This plate closes a delivery robot's frame above its parcel bay. Datum: the robot's axis at the posts' top ends; x left, y back, z up, in mm.

- Posts, M6 threads: (±148, -80), (±148, 100).
- Door shaft's 14 mm bush: (133, 210). Lock bolt, 7 mm: (-94, 210), its solenoid on M3 screws 17 either side in x.
- M4 screws from above: screen bridge (±72, -149), (±72, 131); shell ribs (±110, -169), (±166, -110), (±166, 70); door motor (131, 178), (101, 160), (74, 207).
- Radio, M3: (124, -34), (124, 54). Cable grommet, 32 mm hole: (0, -112).
- Door frame: M4 screws from behind at (±45, z 17); its inside face is y = 225.
- Room: x ±178 from y = -180 to 156, front corners of radius 56; x ±149 behind that.
- Loads: 100 N down through the bridge, 6 N m from the door drive.
- 1,000 a year.

Nearly everything here is a hole in one plane, so a laser-cut sheet suits it. I use 3 mm aluminium 5052, which bends without cracking. With 100 N in the middle of the 296 mm between posts, a 300 mm wide strip sees 7,400 / 450 = 16 MPa.

Three millimetres holds six turns of M3, so solenoid and radio screw into tapped holes. M4 has too few turns, so those places are 5.4 mm holes for clinch nuts, which also spare the fitter from reaching underneath.

The door frame's screws come in level. A 124 mm wide flange at the back is bent up to meet the frame, with a 4 mm relief slot at each end of the bend. The plate narrows to ±147 mm there, to enter the frame and still reach the hinge. The bush's hole is reamed, because it sets the door's axis; the bolt gets a 9 mm hole and runs free.

CAD program (CadQuery, mm):

```python
"""Head plate. Here z counts from the floor: the posts' top ends, the brief's z = 0, lie at z = 887; x and y are the brief's."""

import cadquery as cq

WALL = 3                    # thermoformed ABS
FRAME_Y = (160, 228)
CHASSIS_Z = 88
CHASSIS_T = 6
PLATE_T = 3
CHASSIS_TOP = CHASSIS_Z + CHASSIS_T
HEAD_PLAN = (173, 177, 182, 54)
PILLAR_L = 248
RISER_L = 90
POST_L = 449
DECK_Z = CHASSIS_TOP + PILLAR_L
DECK_TOP = DECK_Z + PLATE_T
FLOOR_Z = DECK_TOP + RISER_L
FLOOR_TOP = FLOOR_Z + PLATE_T
HEAD_Z = FLOOR_TOP + POST_L
HEAD_TOP = HEAD_Z + PLATE_T
CLEAR = {3: 3.4, 4: 4.5, 5: 5.5, 6: 6.6}
CLINCH = {4: (5.4, 7.9)}                    # self-clinching nuts: hole, body
CABLE_HOLE = 32
HINGE = (133, 210)
BOLT_X = -94
BOLT_D = 7
DOOR_SEAT = 14
MODULE = 1
GEAR_TEETH = 26
PINION_TEETH = 20
GEAR_CENTRES, DRIVE_TURN = MODULE * (GEAR_TEETH + PINION_TEETH) / 2, -60
DOOR_DRIVE = cq.Location((*HINGE, 0), (0, 0, DRIVE_TURN)) * cq.Location((0, -GEAR_CENTRES, 0))        # on the pinion's axis, y toward the hinge
FLANGE_HALF, FRAME_SCREW_X = 62, 45
RADIO_AT = (124, 10)
BRIDGE_Y = (-138, 120)
FAR = 600


def both(*places):
    """The places and their mirror images across the centre line."""
    return [(side * u, v) for u, v in places for side in (1, -1)]


def on_drive(places):
    """Places about the door's pinion, as they lie in the robot."""
    return [(DOOR_DRIVE * cq.Location((u, v, 0))).toTuple()[0][:2] for u, v in places]


POSTS = both((148, -80), (148, 100))
FRONT_HIGH, SIDE_HIGH = both((110, -169)), [(166, -110), (166, 70)]
RADIO_EAR = 44
RADIO_SCREWS = [(RADIO_AT[0], RADIO_AT[1] + s) for s in (-RADIO_EAR, RADIO_EAR)]
MOTOR_FEET = [(27, 5), (27, -30), (-27, -30)]
MOTOR_SPACERS = on_drive(MOTOR_FEET)
BOLT_SCREWS = [(BOLT_X + s, HINGE[1]) for s in (-17, 17)]
BRIDGE_SCREWS = both((72, BRIDGE_Y[0] - 11), (72, BRIDGE_Y[1] + 11))
FRAME_SCREW_Z = HEAD_TOP + 14
HEAD_WAY = (0, -112)
NUT_HOLE = CLINCH[4][0]


def rear_flange(z, rise):
    """A flange at the back of a plate, against the inside of the door frame."""
    y = FRAME_Y[1] - WALL
    inner, outer = PLATE_T, 2 * PLATE_T     # bend radii
    start, bend = y - PLATE_T / 2 - 12, y - outer
    top = z + PLATE_T / 2 + rise
    return (
        cq.Workplane("YZ")
        .moveTo(start, z)
        .lineTo(bend, z)
        .tangentArcPoint((y, z + outer), relative=False)
        .lineTo(y, top)
        .lineTo(y - PLATE_T, top)
        .lineTo(y - PLATE_T, z + PLATE_T + inner)
        .tangentArcPoint((bend, z + PLATE_T), relative=False)
        .lineTo(start, z + PLATE_T)
        .close()
        .extrude(FLANGE_HALF, both=True)
    )


def hinge_end():
    """The end of a plate that reaches into the door frame."""
    front, back = 130, FRAME_Y[1] - 5
    return (
        cq.Workplane("XY", origin=(0, (front + back) / 2, HEAD_Z))
        .rect(2 * (HINGE[0] + 14), back - front)
        .extrude(PLATE_T)
        .edges("|Z")
        .fillet(4)
    )


def flange_relief():
    y = FRAME_Y[1] - WALL
    gap = (
        cq.Workplane("XY", origin=(0, y - 8, HEAD_Z))
        .rect(2 * (FLANGE_HALF + 1), FAR, centered=(True, False))
        .extrude(PLATE_T)
    )
    ends = (
        cq.Workplane("XY", origin=(0, 0, HEAD_Z))
        .pushPoints(both((FLANGE_HALF + 2, y)))
        .slot2D(24, 4, 90)
        .extrude(PLATE_T)
    )
    return gap.union(ends)


half, front, back, corner = HEAD_PLAN
plate = (
    cq.Workplane("XY", origin=(0, (back - front) / 2, HEAD_Z))
    .rect(2 * half, front + back)
    .extrude(PLATE_T)
    .edges("|Z")
    .fillet(corner)
)
behind = (
    cq.Workplane("XY", origin=(0, FRAME_Y[0] - 4, HEAD_Z))
    .rect(2 * FAR, FAR, centered=(True, False))
    .extrude(PLATE_T)
)
plate = plate.cut(behind).union(hinge_end()).cut(flange_relief())
plate = plate.union(rear_flange(HEAD_Z, 24))

holes = (
    cq.Workplane("XY", origin=(0, 0, HEAD_Z))
    .pushPoints(POSTS).circle(CLEAR[6] / 2)
    .pushPoints(FRONT_HIGH + both(*SIDE_HIGH) + BRIDGE_SCREWS + MOTOR_SPACERS).circle(NUT_HOLE / 2)
    .pushPoints(BOLT_SCREWS + RADIO_SCREWS).circle(3 / 2)
    .pushPoints([HINGE]).circle(DOOR_SEAT / 2)
    .pushPoints([(BOLT_X, HINGE[1])]).circle((BOLT_D + 2) / 2)
    .pushPoints([HEAD_WAY]).circle(CABLE_HOLE / 2)
    .extrude(PLATE_T)
)
frame_holes = (
    cq.Workplane("XZ")
    .pushPoints(both((FRAME_SCREW_X, FRAME_SCREW_Z)))
    .circle(NUT_HOLE / 2)
    .extrude(-FAR)
)

result = plate.cut(holes).cut(frame_holes)
```
